The navigation scanner sits behind the arch at the top of the truck's sensor frame, and it needs a base that doesn't shake. The arch's rear face is a flat, upright 4 mm steel plate; take it and the truck's centre line as datum.

The scanner, with its levelling plate, weighs about 0.4 kg and stands on three M5 studs. One is 20 mm behind the arch on the centre line, and two are 130 mm behind it, 16 mm to either side. Each stud is clamped by nuts above and below your part, and a spanner must reach both. Two upright gussets, 4 mm thick, will support your part from below, centred 34 mm either side of the middle and reaching 138 mm back.

Someone may pull on it with 100 N. 40 a year.

Nothing here needs a bend: a flat plate welded to the arch and to the gussets is stiff enough. I laser-cut it from 4 mm S235, the same thickness as the arch, so the two weld evenly.

It is 84 mm wide. The gussets' outer faces stand 36 mm from the middle, which leaves 6 mm each side for a weld underneath. It reaches 148 mm back, 18 mm past the rear studs, and the free corners are rounded to 8 mm.

The three stud holes are 5.5 mm, so the studs can lean a little while the scanner is levelled. The rear ones lie 16 mm inside the gussets' inner faces, enough for a spanner on the lower nuts.

Without the gussets, 100 N at the free edge, 148 mm out, would bend the plate by 1.1 mm, so they carry that pull.

The model, in build123d:

```python
"""Lidar shelf. The arch's rear face is at x = -60, and -x points back; y = 0 is the truck's centre line, z = 0 the shelf's top."""

import math
from build123d import *

X, Y, Z = Vector(1, 0, 0), Vector(0, 1, 0), Vector(0, 0, 1)
CLEAR = {3: 3.4, 4: 4.5, 5: 5.5, 6: 6.6, 8: 9, 10: 11, 12: 13.5}
POST_X = -36
POST = (40, 30)
POST_BACK = POST_X - POST[0] / 2
ARCH_T = 4
LIDAR_SHELF_X = -208
LIDAR_SHELF_W = 84
LIDAR_SHELF_T = 4
LEVEL_SCREWS = [(-190, -16), (-190, 16), (-80, 0)]


def rounded_edges(corners, closed=True):
    """Lines and arcs through corners (x, y) or (x, y, radius)."""
    runs = []
    for k, corner in enumerate(corners):
        here = Vector(*corner[:2])
        if len(corner) < 3 or not corner[2]:
            runs.append((here, None, here))
            continue
        back = (Vector(*corners[k - 1][:2]) - here).normalized()
        on = (Vector(*corners[(k + 1) % len(corners)][:2]) - here).normalized()
        half = math.acos(back.dot(on)) / 2
        leg = corner[2] / math.tan(half)
        runs.append((here + back * leg, here + (back + on).normalized() * (corner[2] / math.sin(half) - corner[2]), here + on * leg))
    edges = []
    for k, (start, middle, end) in enumerate(runs):
        if middle is not None:
            edges.append(Edge.make_three_point_arc(start, middle, end))
        if (closed or k + 1 < len(runs)) and (runs[(k + 1) % len(runs)][0] - end).length > 1e-6:
            edges.append(Edge.make_line(end, runs[(k + 1) % len(runs)][0]))
    return edges


def outline(*corners):
    """A flat face inside these corners."""
    return Face(Wire(rounded_edges(corners)))


def both_halves(*corners, across=1):
    """The corners, followed by their mirror images on the way back."""
    flipped = [tuple(-v if k == across else v for k, v in enumerate(c)) for c in reversed(corners) if c[across]]
    return [*corners, *flipped]


def slab(sketch, axis, start, end, mode=Mode.ADD):
    """Extrudes a sketch along X (sketch in y, z), Y (in x, z) or Z (in x, y)."""
    plane = Plane.YZ if axis == X else Plane.XZ if axis == Y else Plane.XY
    extrude(Pos(axis * start) * (plane * sketch), amount=end - start, dir=axis, mode=mode)


def rounds(points, way, d, length, mode=Mode.ADD):
    """Cylinders that run from the points along way."""
    with Locations(*[Plane(tuple(p), z_dir=way) for p in points]):
        Cylinder(d / 2, length, align=(Align.CENTER, Align.CENTER, Align.MIN), mode=mode)


def holes(points, way, d, depth):
    rounds(points, way, d, depth, Mode.SUBTRACT)


def on_z(points, z):
    return [(x, y, z) for x, y in points]


ARCH_BACK = POST_BACK - ARCH_T

half = LIDAR_SHELF_W / 2
with BuildPart() as shelf:
    slab(outline(*both_halves((ARCH_BACK, half), (LIDAR_SHELF_X, half, 8))), Z, -LIDAR_SHELF_T, 0)
    holes(on_z(LEVEL_SCREWS, 0), -Z, CLEAR[5], LIDAR_SHELF_T)

result = shelf.part
```
